One key of a flute's foot joint turns on a fixed steel rod, 2.17 mm in diameter, between two posts. You are designing the tube that forms the key's bearing.

The posts' faces are 20.1 mm apart, and each is a flat 3.4 mm across. Measured from the first face, the key's lever sits at 4.1 mm, its cup arm at 13.8 mm and its spring peg at 17.8 mm. Lever and arm will be bored to suit your outside.

The key must swing freely with a drop of oil, and its endwise play may not exceed 0.2 mm. It must match a silver-plated flute; our plating, which the posts' faces also get, is about 8 µm thick. The spring puts up to 12 N·mm through the tube. We make 4,000 keys a year.

Free running and small play settle the bore and the length; the outside is mine to choose within the posts' flats.

The bore is 2.2 mm, 0.03 mm over the rod, and is reamed. The tube is 20.03 mm long, which leaves 0.07 mm between the posts. Silver on four faces takes about 0.03 mm of that, so some 0.04 mm remains and the key does not bind once plated.

At 3.2 mm outside, the end face lies wholly on the 3.4 mm flats, and the 0.5 mm wall gives the brazed parts a sound seat. Twist is no concern: 12 N·mm over the 13.7 mm from lever to peg turns this section by about 0.0004 rad.

It is cut from drawn nickel silver tube, which brazes and plates well, and the ends are faced square because they locate the key.

CAD program (CadQuery, mm):

```python
"""D sharp hinge tube."""

import cadquery as cq

POST_X = (4.5, 28, 61.5, 95)
BALL_FLAT = 1.7
HINGE_D, HINGE_BORE = 3.2, 2.2
END_PLAY = 0.07
COLLAR_CLEAR = 0.25  # for another key on the same rod; it does not affect this tube
ROLLER_LEVER_X = 31.7
C_LEVER_X = 35.7
FIRST_FACE, LAST_FACE = POST_X[0] + BALL_FLAT, POST_X[3] - BALL_FLAT
SPLIT_X = (ROLLER_LEVER_X + C_LEVER_X) / 2
HINGE_SPANS = {
    "D sharp": (FIRST_FACE, POST_X[1] - BALL_FLAT),
    "collar": (POST_X[1] + BALL_FLAT + COLLAR_CLEAR, SPLIT_X),
    "C sharp": (SPLIT_X, POST_X[2] - BALL_FLAT),
    "low C": (POST_X[2] + BALL_FLAT, LAST_FACE),
}


def sleeve(outside, inside, length):
    return cq.Workplane("XY").circle(outside / 2).circle(inside / 2).extrude(length)


key = "D sharp"

start, end = HINGE_SPANS[key]

result = sleeve(HINGE_D, HINGE_BORE, end - start - END_PLAY)
```
